Each track wheel of a small robot turns on a fixed stub axle that stands out from a 2 mm aluminium side plate.

Distances are from the plate's outer face:

- Plate: one M4 screw from inside, with a 9 mm washer under its head, through a 4.5 mm hole, or through a 4.5 mm slot at the adjustable rear wheel.
- Wheel: two ball bearings of 6 mm bore. Their outermost faces are at 20.4 and 37.6 mm.
- Bearing rings: the inner is 7.6 mm outside, the outer 8.4 mm inside. Only the inner may be touched.
- An M3 screw with a 7 mm washer keeps the wheel on, with some end play.
- Load: up to 36 N across the axle at 29 mm.
- The rear axle must not slip or dent the plate beside its slot.
- 8,000 a year; dry rooms, no maintenance.

The weak neighbour is the soft plate, so the axle starts with a foot 12 mm across and 8 mm long. Beside the slot it still bears on 52 mm². An M4 screw at 2.5 N m clamps with about 3.1 kN, which is 60 MPa on the aluminium under the foot. The screw's washer bears on only 25 mm² beside the slot, so it presses harder, with 125 MPa, but the plate's 5052-H32 yields only at 160 MPa or more. Friction far exceeds the 36 N load.

The shank is 8 mm: wide enough to stop the bearing's inner ring, and clear of the outer one. It ends at 20.4 mm. The journal beyond is 5.98 mm, so the bearings slide on by hand. At the step, 36 N acting 8.6 mm away bends it to about 15 MPa.

The axle is 38.1 mm long, which leaves 0.5 mm of end play when the washer is tight against its end. Both ends are tapped, M4 in the foot and M3 in the tip. All of it is round, so it is turned from bar. 303 stainless cuts freely and needs no plating.

The part in build123d (millimetres):

```python
"""Axle."""

import math
from build123d import *

SHEET = 2
SIDE_OUT = 61  # outer face of a side plate
TRACK_Y = 90  # middle of a track
WHEEL_PILLAR_L = 12  # between the two discs of a wheel
WHEEL_FACE = WHEEL_PILLAR_L / 2 + SHEET
BEARING_FLANGE = (11.2, 0.6)
AXLE_D = 8
AXLE_FOOT = (12, 8)  # diameter, length; it spreads the clamping force and the wheel's moment on the side plate
JOURNAL_D = 5.98
END_PLAY = 0.5
AXLE_SHOULDER = TRACK_Y - WHEEL_FACE - BEARING_FLANGE[1] - SIDE_OUT
AXLE_L = AXLE_SHOULDER + 2 * (WHEEL_FACE + BEARING_FLANGE[1]) + END_PLAY
TAPPED = {3: (7, 2.5, 9), 4: (9, 3.3, 11.5)}  # blind threads: depth, drill, depth of the drill
EDGE_BREAK = 0.3
MOUTH = 0.15
UP = (Align.CENTER, Align.CENTER, Align.MIN)


def drill_point(d):
    return d / 2 / math.tan(math.radians(59))


def blind_hole(plane, d, depth, drill, drill_depth):
    """A tapped or bored hole that goes down from the plane, with a chamfered mouth and its drill's point."""
    with BuildPart() as hole:
        with BuildSketch(Plane(plane.origin, x_dir=plane.x_dir, z_dir=-plane.y_dir)):
            Polygon((0, 0), (0, -drill_depth - drill_point(drill)), (drill / 2, -drill_depth), (drill / 2, -depth), (d / 2, -depth),
                    (d / 2, -MOUTH), (d / 2 + MOUTH, 0), align=None)
        revolve(axis=Axis(plane.origin, plane.z_dir))
    return hole.part


def tapped(plane, d):
    return blind_hole(plane, d, *TAPPED[d])


holes = [tapped(Plane.XY.offset(AXLE_L), 3), tapped(Plane.YX, 4)]
with BuildPart() as axle:
    Cylinder(AXLE_FOOT[0] / 2, AXLE_FOOT[1], align=UP)
    Cylinder(AXLE_D / 2, AXLE_SHOULDER, align=UP)
    Cylinder(JOURNAL_D / 2, AXLE_L, align=UP)
    rims = axle.edges().filter_by(GeomType.CIRCLE).group_by(SortBy.RADIUS)
    chamfer([*rims[-1], rims[0].sort_by(Axis.Z)[-1]], EDGE_BREAK)
    add(holes, mode=Mode.SUBTRACT)

result = axle.part
```
